- Holds an action camera on a rover's deck and lets a pupil set its tilt by hand, 45 degrees up and down.
- Datum: centre of the mount's underside on the deck; x along the rover, y across.
- The camera housing has two fingers, 3 mm thick and 7.5 mm in radius, centred at y ±3.1. An M5 cross-bolt along y passes through them.
- The housing's body, 69 mm wide, starts 15 mm above the bolt's axis.
- The bolt is a thumb screw with 22 mm of thread and a plain M5 nut, 8 mm across flats. The nut must not need a spanner.
- Two M3 countersunk screws, 8 mm long, come up through the 4 mm deck at x ±19, y 0.
- The deck is 73 mm long.
- Camera and housing: 0.13 kg, centred 38 mm above the bolt.
- Sun, dust and knocks. 40 a year.

The camera's weight turns the hinge with at most 1.3 N x 38 mm = 50 N·mm, which a clamped M5 joint holds by friction.

Three prongs stand round the two fingers. The slots are 3.2 mm wide, so the fingers slide in, and the knob bends the prongs shut over the 0.2 mm of play. An outer prong is 4.05 mm thick and 13 mm long from root to bolt: 3 x 2,000 x 4.05 x 0.2 / (2 x 13²) = 14 MPa, held as long as the knob is tight. The mount is therefore printed in PETG on its side, with the layers along the prongs. That needs support in the slots, which are filed afterwards.

The bolt's axis is 22 mm above the deck and the slots end at 9 mm, which leaves 5.5 mm under the fingers. A hexagonal pocket keeps the nut from turning. The foot uses the deck's full 73 mm and takes threaded inserts for the deck screws.

CAD program (CadQuery, mm):

```python
"""Camera mount."""

import math
import cadquery as cq

SIDES = (-1, 1)  # left, right
M5_CLEAR = 5.4
INSERT_M3 = 4
INSERT_HOLE_L = 6.6
DECK_L = 73
HINGE_H = 22
MOUNT_W, MOUNT_BASE, MOUNT_FLANK, MOUNT_SCREW_X, MOUNT_R = 17.5, 7.5, 23, 19, 8
PRONG_T = 3
PRONG_PLAY = 0.2
PRONG_Y = 3.1
PRONG_ROOT = 9
PRONG_LEAD = 0.4
KNOB_SEAT = 2
M5_FLATS = 8
M5_POCKET = 2.2
Y, Z = cq.Vector(0, 1, 0), cq.Vector(0, 0, 1)


def bore(origin, out, d, depth, lead):
    """A hole with a lead-in, into the face at origin that looks along out."""
    origin = cq.Vector(*origin)
    hole = cq.Solid.makeCylinder(d / 2, depth, origin, -out)
    cone = cq.Solid.makeCone(d / 2 + lead, d / 2, lead, origin, -out)
    return cq.Workplane(obj=hole).union(cq.Workplane(obj=cone))


shoulder_x = MOUNT_R * math.cos(math.radians(20))
shoulder_z = HINGE_H + MOUNT_R * math.sin(math.radians(20))

part = (
    cq.Workplane("XZ")
    .moveTo(-DECK_L / 2, 0)
    .lineTo(DECK_L / 2, 0)
    .lineTo(DECK_L / 2, MOUNT_BASE - 1.5)
    .lineTo(DECK_L / 2 - 1.5, MOUNT_BASE)
    .lineTo(MOUNT_FLANK, MOUNT_BASE)
    .radiusArc((shoulder_x, shoulder_z), 30)
    .threePointArc((0, HINGE_H + MOUNT_R), (-shoulder_x, shoulder_z))
    .radiusArc((-MOUNT_FLANK, MOUNT_BASE), 30)
    .lineTo(-DECK_L / 2 + 1.5, MOUNT_BASE)
    .lineTo(-DECK_L / 2, MOUNT_BASE - 1.5)
    .close()
    .extrude(MOUNT_W / 2, both=True)
)

# seat of the knob
seat = cq.Solid.makeCone(
    MOUNT_R - 0.3, MOUNT_R - 0.3 - KNOB_SEAT, KNOB_SEAT, cq.Vector(0, MOUNT_W / 2, HINGE_H), Y
)
part = part.union(cq.Workplane(obj=seat))

slots = (
    cq.Workplane("XY", origin=(0, 0, PRONG_ROOT))
    .pushPoints([(0, s * PRONG_Y) for s in SIDES])
    .box(DECK_L, PRONG_T + PRONG_PLAY, HINGE_H, centered=(True, True, False))
)
part = part.cut(slots)

# lead-in of the slots
part = (
    part.edges("%CIRCLE")
    .filter(lambda e: abs(e.radius() - MOUNT_R) < 0.01 and abs(e.Center().y) < 2 * PRONG_Y)
    .chamfer(PRONG_LEAD)
)

part = part.cut(bore((0, MOUNT_W / 2 + KNOB_SEAT, HINGE_H), Y, M5_CLEAR, MOUNT_W + KNOB_SEAT, 0.3))

# keeps the nut from turning
nut_r = (M5_FLATS / 2 + 0.1) / math.cos(math.radians(30))
nut_corners = [
    (nut_r * math.cos(math.radians(a)), nut_r * math.sin(math.radians(a))) for a in range(0, 360, 60)
]
pocket = (
    cq.Workplane("XZ", origin=(0, -MOUNT_W / 2, HINGE_H))
    .polyline(nut_corners)
    .close()
    .extrude(-M5_POCKET)
)
part = part.cut(pocket)

for x in (-MOUNT_SCREW_X, MOUNT_SCREW_X):
    part = part.cut(bore((x, 0, 0), -Z, INSERT_M3, INSERT_HOLE_L, 0.3))

result = part
```
